Please design the crosshead that joins a pulley block's frame to its swivel hook. It must rock at least 30° each way in the frame while the hook turns in it.

The datum is the centre of the rocking axis. Two straps, 2.66 mm thick with 8.4 mm holes on that axis, stand with their inner faces 60.1 mm apart. M6 cap nuts with 7.2 mm of thread go outside them and must not clamp them. The hook's shank is 11.8 mm in diameter and passes through square to the axis. It has a 16 mm collar above, with a 0.8 mm root radius, and a 16 mm thrust washer below.

The hook's nut hangs below the washer. Its lower end is 13 mm across and drops to 10.5 mm below your underside. As it rocks with you, it must clear a tube whose top is 17.4 mm below the datum. Frame plates 23 mm wide end 13.5 mm below it.

The hook pulls up with 1,820 N; no yield at 3,640 N. Outdoor use, 10,000 a year.

The edge of the nut's end swings past the tube, so that end may lie at most √(17.4² − 6.5²) = 16.1 mm below the axis. Less the 10.5 mm for washer, nut and end play, that leaves 5.6 mm, so the bar can be at most 11.2 mm thick. Stock flat of 28.6 × 11.1 mm fits.

At 3,640 N the moment at the bore is 1,820 × 31.4 = 57 Nm. The section left beside the 12 mm hole has a modulus of 341 mm³, which gives about 170 MPa. C45 carries that without heat treatment.

The bar is sawn to length and an 8 mm trunnion is turned on each end. The body stops 0.6 mm short of each strap. The trunnions run 1.1 mm past the straps to a shoulder, so the cap nuts can be tightened hard and the joint still rocks. A 2 mm relief lets each M6 thread finish clear of its shoulder.

The top of the bore is countersunk to 13.6 mm to clear the radius under the hook's collar. The rounded lower edges meet the plates only at 44°.

The model, in OpenSCAD:

```openscad
// Crosshead. The trunnions lie along y; the thrust washer bears on the flat underside.

$fn = 96;
eps = 0.01;

IN = 25.4;
BAY = 18;
PLATE_T = 1.52;
STRAP_T = 2.66;
PITCH = BAY + PLATE_T;
INSIDE = 1.5 * PITCH + PLATE_T / 2;  // from the middle to a strap
OUTSIDE = INSIDE + STRAP_T;
M6 = 6;
M6_TIP = 0.6;
CROSS_W = 9 / 8 * IN;
CROSS_T = 7 / 16 * IN;
CROSS_EDGE = 1;
// inside and outside each strap: the nuts seat on shoulders and don't clamp it
CROSS_PLAY = 0.6;
NUT_PLAY = 1.1;
CROSS_END = INSIDE - CROSS_PLAY;
TRUNNION_END = OUTSIDE + NUT_PLAY;
TRUNNION_D = 8;
CROSS_BORE = 12;
CROSS_SINK = 13.6;
STUD_L = 6.6;
STUD_RELIEF_D = 4.6;
STUD_RELIEF_L = 2;
STUD_END = TRUNNION_END + STUD_L;

neck = TRUNNION_END + STUD_RELIEF_L;

module trunnion() {
    rotate([-90, 0, 0])
        rotate_extrude()
            polygon([
                [0, 0],
                [TRUNNION_D / 2, 0],
                [TRUNNION_D / 2, TRUNNION_END],
                [STUD_RELIEF_D / 2, TRUNNION_END],
                [STUD_RELIEF_D / 2, neck],
                [M6 / 2, neck],
                [M6 / 2, STUD_END - M6_TIP],
                [M6 / 2 - M6_TIP, STUD_END],
                [0, STUD_END],
            ]);
}

module trunnions() {
    trunnion();
    mirror([0, 1, 0]) trunnion();
}

module block() {
    rotate([90, 0, 0])
        linear_extrude(height = 2 * CROSS_END, center = true)
            offset(r = CROSS_EDGE)
                square([CROSS_W - 2 * CROSS_EDGE, CROSS_T - 2 * CROSS_EDGE], center = true);
}

module countersunk_bore() {
    cylinder(d = CROSS_BORE, h = CROSS_T + 2 * eps, center = true);
    // 90 degree countersink
    translate([0, 0, CROSS_T / 2 - CROSS_SINK / 2])
        cylinder(r1 = 0, r2 = CROSS_SINK / 2 + eps, h = CROSS_SINK / 2 + eps);
}

module crosshead() {
    difference() {
        union() {
            block();
            trunnions();
        }
        countersunk_bore();
    }
}

crosshead();
```
